One cover shape closes both sides of a robot's forearm against coolant spray (IP65), and comes off for belt and cable service. From the wrist's tilt axis, in the forearm's side face, which lies 57 mm from the root's centre line, the face is 49 mm in radius at the tip, widens to 118 mm high at 170 mm behind and runs on to a round root, Ø118 at 309 mm behind, whose radius grows 0.55 mm a mm forward; M3 threads lie 43.5 ahead, and 2, 102, 205 and 281 mm behind at 43.5, 49.5, 53.5 and 35 mm above and below the axis. Pulleys reach 12 mm out of the face on one side and a Ø73 cable cartridge round the axis 13.5 mm on the other, a gasket takes 0.85 mm, and 800 are needed a year.

Since one shape serves both sides, it has to clear the taller content, the cartridge at 13.5 mm. An 18 mm high shell with a 3.5 mm wall has its ceiling 15.35 mm above the forearm's face, gasket included, so 1.85 mm is left above it. At the tip, though, its rim comes within 1.0 mm of the shell's rounded inside edge. A sand casting can stray by that much, so each one is tried, before it is painted, on a Ø74 disc round the tilt axis that stands 13 mm above the sealing face, and is ground out inside where it touches. The cartridge stands 12.65 mm above that face, so the disc keeps 0.5 mm round it and 0.35 mm above it for paint and the play of the screws.

I cast it in A356 in sand: 800 a year hardly pays for a die, and a metal shell stays stiff between its screws. The sides lean in by 11 mm towards the top, which draws well from the mould and drops the edges; the rear end is cut to the root's cone, so it runs flush into the round part above and below; in the middle it stops 8 mm short of the root's end, in a blunt edge 4.7 mm high. Edges are rounded by 10 mm.

Nine M3 screws sit in Ø6 wells, on 4 mm of metal, inside cast bosses that reach the sealing face and press the gasket right beside each screw. Two small studs outside have M4 threads.

The part in build123d (millimetres):

```python
"""Side cover."""

import math
from functools import cache
from typing import NamedTuple
from build123d import *

FOREARM = 707  # from the elbow's axis to the wrist's tilt axis, along the forearm
SEAM = 0.6  # gap between links that turn on each other
SEATED = 0.85
COVER_WALL = 4
STUD_D, STUD_H, STUD_PITCH = 13, 4, 66  # the two small studs outside
TUBE_END, TUBE_R = 397, 59
ROOT_X = TUBE_END + SEAM - FOREARM
SIDE_Y = 57
SIDE_H = 59
SIDE_TAPER_X = -170
TIP_R = 49
ROOT_FLARE = 0.55  # the round root widens by this, mm a mm
SIDE_COVER_H, SIDE_COVER_BEVEL, SIDE_COVER_ROUND, SIDE_STUDS_X = 18, 11, 10, -123
THREAD = {3: 0.5, 4: 0.7, 5: 0.8, 6: 1, 8: 1.25}
CLEAR = {3: 3.4, 4: 4.5, 5: 5.5, 6: 6.6, 8: 9}
SINK = {3: 6, 4: 8, 5: 10, 6: 11, 8: 15}
DOWEL_L = {3: 12, 4: 10, 6: 18, 8: 20, 10: 22, 16: 35}  # ISO 2338
POINT = math.tan(math.radians(20))  # a 140 degree drill


def rounded(corners):
    """A polygon of (x, y) or (x, y, radius) corners, as a face that looks up."""
    ends = []
    for k, (x, y, *r) in enumerate(corners):
        p = Vector(x, y)
        if not any(r):
            ends.append((p, p, p))
            continue
        a, b = ((Vector(*corners[j % len(corners)][:2]) - p).normalized() for j in (k - 1, k + 1))
        half = math.radians(a.get_angle(b)) / 2
        run = r[0] / math.tan(half)
        ends.append((p + a * run, p + (a + b).normalized() * (r[0] / math.sin(half) - r[0]), p + b * run))
    edges = []
    for (a, m, b), (c, _, _) in zip(ends, ends[1:] + ends[:1]):
        edges += [Edge.make_three_point_arc(a, m, b)] if a != b else []
        edges += [Edge.make_line(b, c)] if (c - b).length > 1e-6 else []
    face = Face(Wire(edges))
    return face if face.normal_at().Z > 0 else -face


def polar(r, angle):
    return r * math.cos(math.radians(angle)), r * math.sin(math.radians(angle))


def half_section(points):
    return Plane.XZ * rounded(points)


def grid(xs, ys):
    return [(x, y) for x in xs for y in ys]


def level(z, x=0):
    return Plane((x, 0, z))


def back(plane):
    """The same plane seen from behind; its own y is kept."""
    return Plane(plane.origin, x_dir=-plane.x_dir, z_dir=-plane.z_dir)


def carried(place, plane):
    return Plane((place.location if isinstance(place, Plane) else place) * plane.location)


def rod(plane, d, length, x=0, y=0):
    """A round bar that rises from the plane, or sinks into it if the length is negative."""
    return Solid.make_cylinder(d / 2, abs(length), carried(plane, Plane((x, y, min(length, 0)))))


def spun(plane, points):
    return plane * Solid.revolve(half_section(points), 360, Axis.Z)


class Holes(NamedTuple):
    """Holes that sink into a plane. kind: drill, tap, ream, or flat for a flat floor."""
    at: Plane
    points: list
    d: float
    depth: float
    kind: str = "drill"
    through: bool = False

    @property
    def drilled(self):
        return self.depth + (0 if self.through else {"tap": 2 * THREAD.get(self.d, 0), "ream": 1}.get(self.kind, 0))

    @property
    def core(self):
        return {"tap": round(self.d - THREAD.get(self.d, 0), 2), "ream": self.d - (0.25 if self.d > 13 else 0.2)}.get(self.kind, self.d)

    def solids(self):
        r, c = self.d / 2, self.core / 2
        floor = [(0, -self.depth)] if self.through or self.kind == "flat" else [(c, -self.depth), (c, -self.drilled)] * (c < r) + [(0, -self.drilled - c * POINT)]
        hole = spun(Plane.XY, [(0, 0), (r, 0), (r, -self.depth), *floor])
        return [self.at.location * Pos(x, y) * hole for x, y in self.points]


class Dowel(NamedTuple):
    """A pin that clocks a ring of screws; half of it is pressed into the piece below the plane."""
    at: Plane
    point: tuple
    d: int

    @property
    def length(self):
        return DOWEL_L[self.d]

    def on(self, place):
        return self._replace(at=carried(place, self.at))

    def reversed(self):
        return self._replace(at=back(self.at), point=(-self.point[0], self.point[1]))

    def below(self, through=0):
        return Holes(self.at, [self.point], self.d, through or self.length / 2, "ream", bool(through))

    def above(self):
        return Holes(back(self.at), [(-self.point[0], self.point[1])], self.d, self.length / 2 + 0.5, "ream")

    def clear(self, thick):
        return self._replace(at=self.at.offset(thick)).below(thick)


class Bolts(NamedTuple):
    """Screws whose thread starts in the plane; their heads bear grip above it."""
    at: Plane
    points: list
    m: int
    grip: float
    length: int
    kind: str = "Screw"

    def on(self, place):
        return self._replace(at=carried(place, self.at))

    def tapped(self, through=0):
        return Holes(self.at, self.points, self.m, through or round(self.length - self.grip + 2 * THREAD[self.m], 1), "tap", bool(through))

    def clear(self, past=0):
        return Holes(self.at.offset(self.grip), self.points, CLEAR[self.m], self.grip + past, through=True)

    def sunk(self, height):
        return Holes(self.at.offset(self.grip + height), self.points, SINK[self.m], height, "flat")

    def bosses(self, d, length, start=0):
        return [rod(self.at.offset(start), d, length, x, y) for x, y in self.points]

    def dowel(self, d, angle=0):
        return Dowel(self.at, polar(math.hypot(*self.points[0]), angle), d)


def machine(cuts):
    """Takes the machined features out of the part that is being built."""
    for cut in cuts:
        add(cut.solids(), mode=Mode.SUBTRACT, clean=False)


def stud():
    return spun(Plane.XY, [(0, -2), (STUD_D / 2 + 1.5, -2), (STUD_D / 2, STUD_H, 1.5), (0, STUD_H)])


SIDE_BOLTS = Bolts(Plane.XY, [(43.5, 0)] + [(x, way * z) for x, z in ((-2, 43.5), (-102, 49.5), (-205, 53.5), (-281, 35)) for way in (1, -1)], 3, 4 + SEATED, 10, "Cover screw")


def cover_cuts(bolts, height):
    bolts = bolts._replace(at=bolts.at.offset(SEATED), grip=bolts.grip - SEATED)
    return [bolts.sunk(height - bolts.grip), bolts.clear()]


def cover_bosses(bolts, d):
    return [Pos(*p) * Solid.make_cone(d / 2, d / 2 + 1.5, 40, level(-1)) for p in bolts.points]


def side_outline(inset=0, crown=0):
    """The forearm seen from the side."""
    h, r, x0 = SIDE_H - inset + crown, TIP_R - inset, ROOT_X - 10
    turn = math.atan2(h, SIDE_TAPER_X) - math.acos(r / math.hypot(SIDE_TAPER_X, h))
    tip, low = ((r * math.cos(turn), way * r * math.sin(turn)) for way in (1, -1))
    return Face(Wire([*Wire.make_polygon([tip, (SIDE_TAPER_X, h), (x0, h), (x0, -h), (SIDE_TAPER_X, -h), low], close=False).edges(), Edge.make_three_point_arc(low, (r, 0), tip)]))


def root_cone(wall=0):
    r = TUBE_R - wall * 1.3
    return spun(Plane((0, 0, 0), x_dir=(0, 1, 1), z_dir=(1, 0, 0)), [(0, ROOT_X), (r, ROOT_X), (r, ROOT_X + 2), (r + 80 * ROOT_FLARE, ROOT_X + 82), (r + 80 * ROOT_FLARE, 80), (0, 80)])


SIDE_STUDS = grid((SIDE_STUDS_X,), (-STUD_PITCH / 2, STUD_PITCH / 2))


def side_cover_form(wall=0):
    """Origin on the wrist's tilt axis in the sealing face, x toward the tip, z outward."""
    rows = ((0, wall), (6 - 0.4 * wall, wall + 0.2), (SIDE_COVER_H - wall, SIDE_COVER_BEVEL + 0.45 * wall))
    with BuildPart() as form:
        loft([level(z) * side_outline(inset) for z, inset in rows], ruled=True)
        add(Pos(0, 0, -SIDE_Y - SEATED) * root_cone(wall), mode=Mode.INTERSECT)
        split(bisect_by=Plane((ROOT_X + 8 + 3 * wall, 0, 0), z_dir=(1, 0, -0.1)))
        top = form.faces().filter_by(Plane.XY).sort_by(Axis.Z)[-1]
        corners = [e for e in form.edges() if (e @ 0.5).X < SIDE_TAPER_X - 70 and abs((e @ 0.5).Y) > 40 and rows[1][0] + 1 < (e @ 0.5).Z < rows[2][0] - 1]
        fillet([*top.edges(), *corners], SIDE_COVER_ROUND - wall)
    return form.part


@cache
def side_cover_skin():
    with BuildPart() as skin:
        add(side_cover_form())
        with Locations(level(SIDE_COVER_H)), Locations(*SIDE_STUDS):
            add(stud())
    return skin.part


@cache
def side_cover_room():
    with BuildPart() as room:
        add(side_cover_form(COVER_WALL - 0.5))
        add([*cover_bosses(SIDE_BOLTS, 9), *(rod(level(SIDE_COVER_H), 12, -5.5, *p) for p in SIDE_STUDS)], mode=Mode.SUBTRACT)
    return room.part


SIDE_COVER_CUTS = [*cover_cuts(SIDE_BOLTS.on(level(-SEATED)), SIDE_COVER_H), Holes(level(SIDE_COVER_H + STUD_H), SIDE_STUDS, 4, 5.5, "tap")]


@cache
def make_side_cover():
    with BuildPart() as cover:
        add(side_cover_skin())
        add(side_cover_room(), mode=Mode.SUBTRACT)
        machine(SIDE_COVER_CUTS)
    return cover.part


result = make_side_cover()
```
